- Job: the air-filled tube of a soft finger. Pressure must curl it toward its flat belly, through 150° in use and 220° at most.
- Datum: the finger's root face and its belly plane. The tube runs from 4 to 86.5 mm.
- End plugs close it, reaching 11 mm inside at the root and 3 mm at the tip.
- An inextensible strip, 0.5 mm thick, lies flush in the belly. It tapers from 11.9 mm wide at 0 to 10.4 at 92 mm.
- A 0.3 mm thread is wound round it in two passes of opposite hand, at 3 mm pitch, and carries the hoop load.
- A 1 mm sensing fibre runs along the back in two legs, 2.5 mm either side of the middle, its centre 0.3 mm below the surface.
- Load: 0.1 kg at the tip, 89.25 mm from the root face, so 73 N·mm at 15 mm; 0.7 bar, peak 0.8.
- Room: a 22 × 22 mm socket over the first 15 mm.
- It touches fragile goods. 50 a year.

The back must stretch by more than half at low pressure, so the tube is silicone of 10 Shore A. It is cast in one piece round a rod, directly onto the strip, with no seam into the chamber.

At 15 mm the chamber has about 162 mm² at a lever of 8.6 mm. At 0.07 N/mm² that gives 98 N·mm against the 73 needed while the finger is straight. Curling the rubber to 150° takes about 0.55 bar even without a load, or 77 of those 98 N·mm, so only 21 are left there for the load. Its lever is shorter by then, but this sum doesn't show that the finger holds 0.1 kg at 150°: try the first one with that load at 0.7 bar. Toward the tip the load's lever shrinks, so the depth falls from 19 to 10 mm, and the rod draws out at the root.

Back and sides are 2 mm thick, the belly 3 mm. Two grooves of 1.04 mm hold the fibre and leave 1.2 mm of wall under it. Their mouths are about 0.85 mm wide, so the fibre stays put while the thread goes on. A row of 26 ridges on each back edge keeps the turns at their pitch. The last 3 mm of the chamber is parallel, as a seat for the tip's plug.

The model, in CadQuery:

```python
"""Chamber body. A seamless tube of 10 Shore A, cast onto the fabric."""

import cadquery as cq
from math import prod

LENGTH = 92
ROOT_CAP, TIP_CAP = 4, 5.5  # the solid ends are cast apart and bonded in
TIP_SEAM = LENGTH - TIP_CAP
ROOT_END = (16.5, 2.3, 15.5, 18.6, 13.5)
ROWS = {ROOT_CAP: (16.5, 2.5, 15.5, 19, 13.5),
        32: (14, 2.4, 15.2, 18, 13.2),
        59: (13.2, 2.2, 14.4, 16.2, 12.7),
        TIP_SEAM: (8, 2, 12.5, 14, 12)}
TIP_END = (4.5, 0.5, 12.5, 13.2, 12)
LOFT_STEP = 8
WALL, CHAMBER_CORNER = 2, 1  # back and sides, in silicone of 10 Shore A
BELLY = 3  # with the fabric; it hardly stretches, so it can be stout where the grip bears
FABRIC, FABRIC_MARGIN = 0.5, 0.8  # thickness, and the rubber that covers each cut edge
TIP_PLUG = 3
SOLID_TIP = TIP_SEAM - TIP_PLUG
PITCH = 3
TURNS = 27
CROSSINGS = [TIP_SEAM - k * PITCH for k in range(TURNS, -1, -1)]  # the two passes meet here on the upper belly edge
RIDGE_HEIGHT, RIDGE_FOOT, RIDGE_TOP, RIDGE_SUNK = 1.3, (2.4, 1.2), (0.9, 0.6), 0.6
FIBRE, LEG_GAP, FIBRE_SUNK = 1, 5, 0.3
SEAT = FIBRE + 0.04  # its groove in the back


def steps(start, end):
    count = max(round((end - start) / LOFT_STEP), 3)
    return [start + (end - start) * k / count for k in range(count + 1)]


def sizes(s):
    """The skin's sizes at s: a smooth curve through the rows, which rounds off to the two ends."""
    near = min(max(s, ROOT_CAP), TIP_SEAM)
    weights = [prod((near - other) / (at - other) for other in ROWS if other != at) for at in ROWS]
    row = [sum(w * size for w, size in zip(weights, column)) for column in zip(*ROWS.values())]
    end, cap = (ROOT_END, ROOT_CAP) if s < near else (TIP_END, TIP_CAP)
    return [a + (b - a) * ((s - near) / cap) ** 2 for a, b in zip(row, end)]


def outline(s):
    """Seven points round the section: belly edge, side, back edge, crown, and the first three mirrored."""
    depth, crown, back, sides, belly = sizes(s)
    upper = [(0, belly / 2), (depth / 2, sides / 2), (depth, back / 2)]
    return [*upper, (depth + crown, 0), *[(x, -y) for x, y in reversed(upper)]]


def arcs(points):
    """The closed wire of arcs through the points, each from one end by a middle to the next, with a straight belly."""
    wire = cq.Workplane("XY").moveTo(*points[0])
    for middle, end in zip(points[1::2], points[2::2]):
        wire = wire.threePointArc(middle, end)
    return wire.close().val()


def section(s):
    """The whole section inside the skin. It is cast as round as the air would make it, so the thread is taut from the start."""
    return cq.Sketch().face(arcs(outline(s)))


def chamber(s):
    """The section of the air chamber."""
    points = [cq.Vector(x, y) for x, y in outline(s)]
    side = cq.Edge.makeThreePointArc(*points[0:3])
    back = cq.Edge.makeThreePointArc(*points[2:5])
    side_centre, back_centre = side.arcCenter(), back.arcCenter()

    # the centres of the rounded corners at the belly and at the back
    side_radius = side.radius() - WALL - CHAMBER_CORNER
    back_radius = back.radius() - WALL - CHAMBER_CORNER
    x = BELLY + CHAMBER_CORNER
    low = cq.Vector(x, side_centre.y + (side_radius ** 2 - (x - side_centre.x) ** 2) ** 0.5)
    apart = back_centre - side_centre
    along = (side_radius ** 2 - back_radius ** 2 + apart.Length ** 2) / (2 * apart.Length)
    u = apart.normalized()
    high = side_centre + u * along + cq.Vector(u.y, -u.x) * (side_radius ** 2 - along ** 2) ** 0.5

    # the directions in which the corners meet the belly, the side and the back
    to_belly = cq.Vector(-1, 0)
    low_out = (low - side_centre).normalized()
    high_out = (high - side_centre).normalized()
    to_back = (high - back_centre).normalized()
    upper = [
        low + to_belly * CHAMBER_CORNER,
        low + (to_belly + low_out).normalized() * CHAMBER_CORNER,
        low + low_out * CHAMBER_CORNER,
        side_centre + (low_out + high_out).normalized() * (side.radius() - WALL),
        high + high_out * CHAMBER_CORNER,
        high + (high_out + to_back).normalized() * CHAMBER_CORNER,
        high + to_back * CHAMBER_CORNER,
    ]
    crown = (back_centre.x + back.radius() - WALL, 0)
    return cq.Sketch().face(
        arcs([*[(p.x, p.y) for p in upper], crown, *[(p.x, -p.y) for p in reversed(upper)]])
    )


def on_back(s, y):
    """The fibre's centre in the section at s, y from the middle of the back."""
    depth, crown, back, *_ = sizes(s)
    radius = (back ** 2 / 4 + crown ** 2) / (2 * crown)
    return depth + crown - radius + ((radius - FIBRE_SUNK) ** 2 - y ** 2) ** 0.5, y


def fabric_width(s):
    root, tip = ROOT_END[-1], TIP_END[-1]
    return root + (tip - root) * s / LENGTH - 2 * FABRIC_MARGIN


def skin(s):
    """The section with the fabric's bed in its belly and the two seats of the fibre in its back."""
    return (
        section(s)
        .rect(2 * FABRIC, fabric_width(s), mode="s")
        .push([on_back(s, LEG_GAP / 2), on_back(s, -LEG_GAP / 2)])
        .circle(SEAT / 2, mode="s")
        .reset()
    )


def lofted(profile, start, end):
    """The solid from start to end through the sections that profile(s) gives."""
    sections = [profile(s).moved(cq.Location(cq.Vector(0, 0, s))) for s in steps(start, end)]
    return cq.Workplane("YZ").placeSketch(*sections).loft()


def ridges():
    """Two rows of ridges on the back edges, one ridge between the legs of each V of the winding."""
    rows = cq.Workplane("XY")
    for s in CROSSINGS[1:-1]:
        depth, _, back, *_ = sizes(s)
        for side in (1, -1):
            ridge = (
                cq.Workplane("XY", origin=(s, depth + 0.1 - RIDGE_FOOT[0] / 2, side * (back / 2 - RIDGE_SUNK)))
                .rect(RIDGE_FOOT[1], RIDGE_FOOT[0])
                .workplane(offset=side * (RIDGE_SUNK + RIDGE_HEIGHT))
                .center(0, (RIDGE_FOOT[0] - RIDGE_TOP[0]) / 2)
                .rect(RIDGE_TOP[1], RIDGE_TOP[0])
                .loft()
            )
            rows = rows.union(ridge)
    return rows


def air_room():
    """The tapering chamber, and the parallel seat at its tip for the cap's pilot."""
    seat = (
        cq.Workplane("YZ", origin=(SOLID_TIP, 0, 0))
        .placeSketch(chamber(TIP_SEAM))
        .extrude(TIP_PLUG)
    )
    return lofted(chamber, ROOT_CAP, SOLID_TIP).union(seat)


result = lofted(skin, ROOT_CAP, TIP_SEAM).union(ridges()).cut(air_room())
```
